- Used in the guide rollers of a lifting carriage. Each axle carries two rollers, and each roller has two 6001 bearings.
- Spacers are needed in three places: between the two bearings of a roller, between the two rollers, and under the axle's nut.
- Axle seat: 12 mm diameter. It ends 2 mm before the nut's face.
- Bearing inner rings: 12 mm bore, 17.1 mm over the shoulder. The outer rings must not be touched.
- Inside a roller the outer rings rest against a land 4 mm wide with a 24 mm bore. Neighbouring rollers stand 4 mm apart.
- The M10 nut clamps the whole stack with up to 10 kN.
- Need: 1,440 a year.

Length matters most here. The land holds the outer rings 4 mm apart, so the inner rings must also be 4 mm apart, or the nut would load the balls sideways. The ring is parted from free-cutting steel bar, then ground to length.

A 16 mm outside diameter stays within the 17.1 mm shoulder, so the ring presses on inner rings only and stays clear of the 24 mm land. The 12.2 mm bore slides over the axle. What remains is 84 mm² of section, and 10 kN on it is 119 MPa, which this steel takes.

The same 4 mm suits the gap between rollers. Under the nut it bridges the end of the seat, so the nut clamps the stack and not the axle. One part therefore does all three jobs.

The part in OpenSCAD (millimetres):

```openscad
// Roller spacer.

$fn = 96;

roller_spacer = [16, 12.2, 4];  // outside, bore, length

eps = 0.01;

module tube(d, bore, length) {
    difference() {
        cylinder(d = d, h = length);
        translate([0, 0, -eps])
            cylinder(d = bore, h = length + 2 * eps);
    }
}

tube(roller_spacer[0], roller_spacer[1], roller_spacer[2]);
```
